- Four of these carry a camera quadcopter's canopy above its frame and keep motor vibration out of the picture.
- Heights in mm from the frame's top face.
- Frame: 2.0 thick, with a 3.0 hole.
- Canopy ear: underside at 4.0, 2.3 thick, with a 3.2 hole and a 1.0 slit to its edge.
- Floating mass: 135 g on all four. At full thrust each one is pressed with about 1.0 N.
- Vibration: 380 Hz in hover.
- Travel: 1 mm up and down in hard knocks.
- It must go in and out by hand, without tools or glue.
- Outdoors, summer and winter; 12,000 a year.

The canopy must float well below 380 Hz, which calls for soft rubber. Silicone stays soft in the cold. I mould it at 40 Shore A between two halves round a pin.

A hollow bulb fills the 4 mm between frame and ear, about 6.1 mm across at its middle. Its stiffness is roughly 1.7 MPa × 21.6 mm² / 4 mm ≈ 9 N/mm. Four of them under 135 g give about 83 Hz, so around 5 % of the hover vibration should pass; this is to be tested. Full thrust presses the bulb by only 0.1 mm.

At each end a 3.0 mm neck fits the hole, 2.0 mm long in the frame and 2.3 mm in the ear. A 5.0 mm head with rounded edges keeps it there. The 1.3 mm bore runs right through, so the heads fold when pulled through a hole and the necks thin when stretched.

The part in OpenSCAD (millimetres):

```openscad
// Damper.

$fn = 96;

FRAME_Z = 5.0;
FRAME_T = 2.0;
DECK = FRAME_Z + FRAME_T;
DAMPER_NECK = 3.0;
DAMPER_HEAD = 5.0;
DAMPER_HEAD_H = 1.3;
DAMPER_BULB = 6.2;
DAMPER_BORE = 1.3;
EAR_Z = 11.0;
EAR_T = 2.3;

// Points of an arc about c, from angle a to angle b.
function arc(c, r, a, b, steps = 24) =
    [for (i = [0:steps]) let (t = a + (b - a) * i / steps) c + r * [cos(t), sin(t)]];

module damper() {
    neck = DAMPER_NECK / 2;
    head = DAMPER_HEAD / 2;
    gap = EAR_Z - DECK;
    top = gap + EAR_T;
    head_r = 0.8;
    bulb_r = 2.4;
    bulb_tip = DAMPER_BULB / 2 + 0.3;  // where the bulb's two cones would meet
    lean = atan((bulb_tip - (head - 0.2)) / (gap / 2));

    section = concat(
        [[DAMPER_BORE / 2, -FRAME_T - DAMPER_HEAD_H]],
        arc([head - head_r, -FRAME_T - DAMPER_HEAD_H + head_r], head_r, -90, 0),
        [[head, -FRAME_T], [neck, -FRAME_T], [neck, 0], [head - 0.2, 0]],
        arc([bulb_tip - bulb_r / cos(lean), gap / 2], bulb_r, -lean, lean),
        [[head - 0.2, gap], [neck, gap], [neck, top], [head, top]],
        arc([head - head_r, top + DAMPER_HEAD_H - head_r], head_r, 0, 90),
        [[DAMPER_BORE / 2, top + DAMPER_HEAD_H]]
    );

    rotate_extrude()
        polygon(section);
}

damper();
```
